This plate joins a motorised wheel to the upright pin about which it steers.

Datum: the pin's axis and the drive unit's flat top.

- Drive unit below: four M8 threads, 92 mm apart across and 68 mm lengthwise.
- Pin above: a 28 mm spigot under a 33 mm shoulder.
- The fixed bearing housing begins 20 mm above the datum.
- Steering is free for 90 degrees each way and must be stopped just beyond. Two fixed buffers of 26 mm diameter stand 100 mm to each side and 31 mm ahead, from 7 mm below the datum to 13 above. Everything else stays within 90 mm of the axis.
- A cable clip with an M6 screw sits 12 mm to the right and 60 mm ahead.
- Loads: 840 N sideways at the floor, 208 mm below; 47 N m into a stop.
- Wet floor; 400 a year.

I cut the whole plate flat from 8 mm S235 by laser and weld the pin into a 28.3 mm hole. Zinc plating after welding guards it against the wet floor.

The side force at the floor makes 175 N m. The screws, 92 mm apart, take it as 1.9 kN on each side, which bends the plate at the edge of the pin's shoulder. There it is 94 mm wide, but the pin gathers the load, so I count only the shoulder's own 33 mm. That sees about 160 MPa, and S235 yields at 235 MPa.

For the stops, a 24 mm wide finger points to the rear and reaches 114 mm from the axis, past the buffers' centres. It meets them at about 93 degrees. Stopping 47 N m takes 460 N at the buffer, or 33 MPa at the finger's root, which has a 10 mm radius.

A small ear carries the cable clip. It ends 71 mm from the axis, so it passes inside the buffers. All holes are plain, as the drive and the clip bring their own threads.

The part in CadQuery (millimetres):

```python
"""Fork plate.

The origin lies on the pin's axis at the floor, 208 mm below the drive unit's flat top; -y is ahead and -x is right.
"""

import cadquery as cq

CLEAR = {3: 3.4, 4: 4.5, 5: 5.5, 6: 6.6, 8: 9, 10: 11}  # ISO 273 medium
FORK_Z = 208
FORK_T = 8
FORK_LUG = 114
FORK_SCREWS = (92, 68)
KINGPIN_SPIGOT = 28
FORK_CLIP_AT = (-12, -60)
CLIP_LUG_R = 10

level = cq.Workplane("XY", origin=(0, 0, FORK_Z))

plate = (
    level.polyline(
        [(58, -47), (58, 47), (12, 47), (12, FORK_LUG), (-12, FORK_LUG), (-12, 47), (-58, 47), (-58, -47)]
    )
    .close()
    .extrude(FORK_T)
)
plate = plate.edges("|Z and (<X or >X)").fillet(12)
plate = plate.edges("|Z and >Y").fillet(6)
plate = (
    plate.edges("|Z")
    .edges(cq.selectors.BoxSelector((-13, 46, FORK_Z - 1), (13, 48, FORK_Z + FORK_T + 1)))
    .fillet(10)
)

clip_lug = (
    cq.Workplane("XY", origin=(FORK_CLIP_AT[0], FORK_CLIP_AT[1] / 2, FORK_Z))
    .slot2D(-FORK_CLIP_AT[1] + 2 * CLIP_LUG_R, 2 * CLIP_LUG_R, 90)
    .extrude(FORK_T)
)
plate = plate.union(clip_lug)

result = (
    plate.copyWorkplane(level)
    .circle((KINGPIN_SPIGOT + 0.3) / 2)
    .rarray(*FORK_SCREWS, 2, 2)
    .circle(CLEAR[8] / 2)
    .pushPoints([FORK_CLIP_AT])
    .circle(CLEAR[6] / 2)
    .cutBlind(FORK_T)
)
```
